- Needed: 4 a year, for the side of a robot's left thigh that faces the other leg.
- It supports the far end of the knee drive's crank, and one side of the knee joint.
- Datum: the hip's centre; x forward, z up, y inward, in mm.
- Crank: axis (0, −240), needle cup 25 × 32 × 12 from y = 26.
- Knee: axis (−10, −360), needle cup 35 × 42 × 12 from y = 26. A link makes these two axes a parallelogram.
- Thigh head: pillar faces at y = 26 with M5 threads at (±47, −172) and (±58, −194), under a disc whose lower face is at z = −159.
- Fully bent, the shank brings a drive of 112 across to (−101, −324).
- A light cover is screwed to the inward face.
- Peak loads: 7 kN at the crank and 9.4 kN at the knee, along the line between them.
- Mass counts, as the thigh swings.

Only two needle bearings and the head load this plate, so most of the area around the crank can go. It is milled from 7075-T6, 10 mm thick, with six windows round the crank's hub. The spokes between them are at least 10 mm wide. One points almost straight at the knee; if it took the whole 7 kN alone, it would see 7,000 / 104 = 67 MPa.

Each needle cup is 12 mm wide, so each has a boss 2 mm proud of the plate, with 5 mm of wall round the cup. The bores are 0.04 mm under the cups. Both are bored in one set-up, because their distance of 120.4 mm must match the link.

The outline runs from an 81 mm radius at the crank to 29 mm at the knee. Behind, a hollow of 57.5 mm radius clears the folded shank's drive by 1.5 mm. Four countersunk M5 screws go into the head's pillars, and four M3 threads take the cover.

CAD program (FreeCAD, mm):

```python
"""Left inner thigh plate. Spoked; it carries the far end of the knee crank.

Here y points outward, against the brief's: the plate's faces lie at y = -26 and -36.
"""

import math
import FreeCAD as App
import Part
from FreeCAD import Vector

YAW_Z = -151  # roll axis to yaw flange
KNEE_DRIVE = (0, -240)  # x, z in the thigh
KNEE = (-10, -360)
UPPER_DRIVE = (14, -97)
KNEE_RANGE = (0, 120)
GRIP = 0.04  # interference of needle cups, link pins and cable tubes in aluminium
LEAD = 0.5  # lead-in chamfer
CLEARANCE = {3: 3.4, 4: 4.5, 5: 5.5, 6: 6.6, 8: 9}
RETAINER_D = 112
PLATE_IN, PLATE_OUT = 26, 36  # faces of the thigh plates
THIGH_R, THIGH_TIP_R, HEAD_T = 81, 29, 8
PLATE_TOP = YAW_Z - HEAD_T
HEAD_SCREWS = [(s * x, z) for x, z in ((47, -172), (58, -194)) for s in (1, -1)]
KNEE_NEEDLES = (35, 42, 12)
CRANK_NEEDLES = (25, 32, 12)


def polar(radius, angle, centre=(0, 0)):
    return centre[0] + radius * math.cos(math.radians(angle)), centre[1] + radius * math.sin(math.radians(angle))


def at_angles(radius, angles, centre=(0, 0)):
    return [polar(radius, angle, centre) for angle in angles]


def on_y(y, points, way=1):
    """Places on a face, each a point and the direction out of the metal."""
    return [(Vector(x, y, z), Vector(0, way, 0)) for x, z in points]


def side_plane(y):
    """Placement that turns a flat x, y profile into x and z; it extrudes toward -y."""
    return App.Placement(Vector(0, y, 0), App.Rotation(Vector(1, 0, 0), 90))


def outline(points):
    """A flat face from corners (x, y) or (x, y, radius), given anticlockwise."""
    corners = [Vector(p[0], p[1], 0) for p in points]
    ends, arcs = [], []
    for i, p in enumerate(points):
        corner = corners[i]
        if len(p) == 2:
            ends.append((corner, corner))
            continue
        radius = p[2]
        back = (corners[i - 1] - corner).normalize()
        ahead = (corners[(i + 1) % len(corners)] - corner).normalize()
        half = back.getAngle(ahead) / 2
        reach = radius / math.tan(half)
        start, end = corner + back * reach, corner + ahead * reach
        middle = corner + (back + ahead).normalize() * (radius / math.sin(half) - radius)
        ends.append((start, end))
        arcs.append((i, Part.Arc(start, middle, end).toShape()))
    arcs = dict(arcs)
    edges = []
    for i in range(len(points)):
        if i in arcs:
            edges.append(arcs[i])
        edges.append(Part.LineSegment(ends[i][1], ends[(i + 1) % len(ends)][0]).toShape())
    return Part.Face(Part.Wire(edges))


def teardrop(a, radius_a, b, radius_b):
    """A flat face: two circles and the tangents between them."""
    way = math.degrees(math.atan2(b[1] - a[1], b[0] - a[0]))
    spread = math.degrees(math.acos((radius_a - radius_b) / math.dist(a, b)))
    back = [Vector(x, y, 0) for x, y in at_angles(radius_a, (way + spread, way + 180, way - spread), a)]
    tip = [Vector(x, y, 0) for x, y in at_angles(radius_b, (way - spread, way, way + spread), b)]
    return Part.Face(Part.Wire([
        Part.Arc(*back).toShape(),
        Part.LineSegment(back[2], tip[0]).toShape(),
        Part.Arc(*tip).toShape(),
        Part.LineSegment(tip[2], back[0]).toShape(),
    ]))


def drilled(body, places, profile):
    """Cuts a round hole at each place; profile: (diameter, depth) from the mouth inward."""
    for point, way in places:
        for (d1, top), (d2, bottom) in zip(profile, profile[1:]):
            start = point - way * top
            if d1 == d2:
                tool = Part.makeCylinder(d1 / 2, bottom - top, start, way * -1)
            else:
                tool = Part.makeCone(d1 / 2, d2 / 2, bottom - top, start, way * -1)
            body = body.cut(tool)
    return body


def plain_holes(body, places, d, depth):
    return drilled(body, places, [(d, 0), (d, depth)])


def tapped_holes(body, places, size, depth):
    return plain_holes(body, places, size, depth)


def countersinks(body, places, size, depth):
    head = 2.24 * size  # ISO 10642
    return drilled(body, places, [(head, 0), (CLEARANCE[size], (head - CLEARANCE[size]) / 2), (CLEARANCE[size], depth)])


def seats(body, places, d, depth, lead=LEAD):
    """Reamed or bored seats with a lead-in."""
    return drilled(body, places, [(d + 2 * lead, 0), (d, lead), (d, depth)])


def folded(spot):
    """Where a point of the shank lies in the thigh when the knee is fully bent."""
    return polar(math.hypot(*spot), math.degrees(math.atan2(spot[1], spot[0])) - KNEE_RANGE[1], KNEE)


def thigh_blank(thick):
    up = Vector(0, 0, thick)
    shape = teardrop(KNEE_DRIVE, THIGH_R, KNEE, THIGH_TIP_R).extrude(up)
    neck = outline([(-70, -201), (70, -201), (50, PLATE_TOP + 1), (-50, PLATE_TOP + 1)]).extrude(up)
    shape = shape.fuse(neck).removeSplitter()
    shape = shape.cut(Part.makeBox(200, 10, thick, Vector(-100, PLATE_TOP, 0)))
    # the upper ankle drive nests here in a squat
    return shape.cut(Part.makeCylinder(RETAINER_D / 2 + 1.5, thick, Vector(*folded(UPPER_DRIVE), 0)))


def plate_seats(body, side, places):
    """A boss and a bore for each needle cup, and the screws into the head."""
    for centre, (_, outside, width) in places:
        boss = Part.makeCylinder(outside / 2 + 5, width, Vector(centre[0], side * PLATE_IN, centre[1]), Vector(0, side, 0))
        body = body.fuse(boss).removeSplitter()
        body = seats(body, on_y(side * PLATE_IN, [centre], -side), outside - GRIP, width)
    return countersinks(body, on_y(side * PLATE_OUT, HEAD_SCREWS, side), 5, PLATE_OUT - PLATE_IN)


INNER_COVER_SCREWS = [*at_angles(74, (10, 170), KNEE_DRIVE), (30, -326), (-30, -326)]

thick = PLATE_OUT - PLATE_IN
plate = thigh_blank(thick)
window = outline([(26, -9, 5.5), (60, -28, 5.5), (67, 0, 40), (60, 28, 5.5), (26, 9, 5.5)]).extrude(Vector(0, 0, thick))
for i in range(6):
    plate = plate.cut(window.rotated(Vector(0, 0, 0), Vector(0, 0, 1), 60 * i).translated(Vector(*KNEE_DRIVE, 0)))
plate = plate.transformed(side_plane(-PLATE_IN).toMatrix())
plate = plate_seats(plate, -1, [(KNEE, KNEE_NEEDLES), (KNEE_DRIVE, CRANK_NEEDLES)])
plate = tapped_holes(plate, on_y(-PLATE_IN, INNER_COVER_SCREWS), 3, thick)

result = plate.removeSplitter()
Part.show(result)
```
